Inside a sheet-steel box on the side of a lifter's mast sits the drive motor's controller. It needs a base, and the same base should clamp the box to the mast.

The box's back is 2 mm sheet, 261 mm wide and 292 mm high inside. Taking its middle as zero, x forward and y up, the mast has M8 threads at x −57 and +23, y ±80, in a 10 mm wall directly behind the box. The base goes in through the box's front, where a welded frame leaves an opening 217 mm wide and, between its tabs, 244 mm high, centred on zero.

The controller weighs 1.3 kg and is centred on zero. Its foot is 178 × 122 mm and 3 mm thick, with holes for M5 screws at x ±80, y ±52. It must come off without loosening the box.

Box and contents weigh about 10 kg and shake as the machine crosses rough ground. Some damp gets in. One per machine, 150 a year.

Two sets of screws do two jobs. Four M8 screws go through this panel and the box's back into the mast, so the thin sheet is gripped between two thick plates and can't tear round the screw heads. Four M5 screws hold the controller in tapped holes, so it comes off alone.

The panel is 6 mm S235, laser-cut, with the threads tapped in it. An M5 × 8 screw through the 3 mm foot uses 5 mm of thread and ends short of the box's back.

At 212 × 240 mm the panel passes through the frame's opening with 2.5 mm to spare at each side and 2 mm above and below. In place it leaves about 25 mm to the box's walls on each side, clear of the folded corners, and reaches 17 mm past the controller's foot. The M8 holes are 9 mm. Their screws, 80 mm above and below the middle, stay clear of the foot, which ends at 61. Zinc plating keeps damp off without paint in the threads.

The model, in FreeCAD:

```python
"""Traction panel."""

import FreeCAD as App
import Part
from FreeCAD import Vector


def grid(xs, ys):
    return [(x, y) for x in xs for y in ys]


def both(size):
    return -size, size


CLEAR = {3: 3.4, 4: 4.5, 5: 5.5, 6: 6.6, 8: 9, 10: 11, 12: 13.5}  # ISO 273 clearance holes
BOX_MOUNTS = grid((-57, 23), both(80))
PANEL_SIZE = (212, 240, 6)
CONTROLLER_AT, CONTROLLER_EARS = (0, 0), grid(both(80), both(52))


def holes(d, spots):
    return [Part.makeCylinder(d / 2, PANEL_SIZE[2] + 2, Vector(x, y, -1)) for x, y in spots]


def moved(spots, by):
    return [(x + by[0], y + by[1]) for x, y in spots]


TRACTION_TAPS = moved(CONTROLLER_EARS, CONTROLLER_AT)


def make_panel(*taps):
    length, width, thickness = PANEL_SIZE
    plate = Part.makeBox(length, width, thickness, Vector(-length / 2, -width / 2, 0))
    corners = [e for e in plate.Edges if abs(e.CenterOfMass.z - thickness / 2) < 1e-6]
    plate = plate.makeFillet(5, corners)
    cutters = holes(CLEAR[8], BOX_MOUNTS)
    for d, spots in taps:
        cutters += holes(d, spots)
    return plate.cut(cutters)


result = make_panel((5, TRACTION_TAPS))
Part.show(result)
```
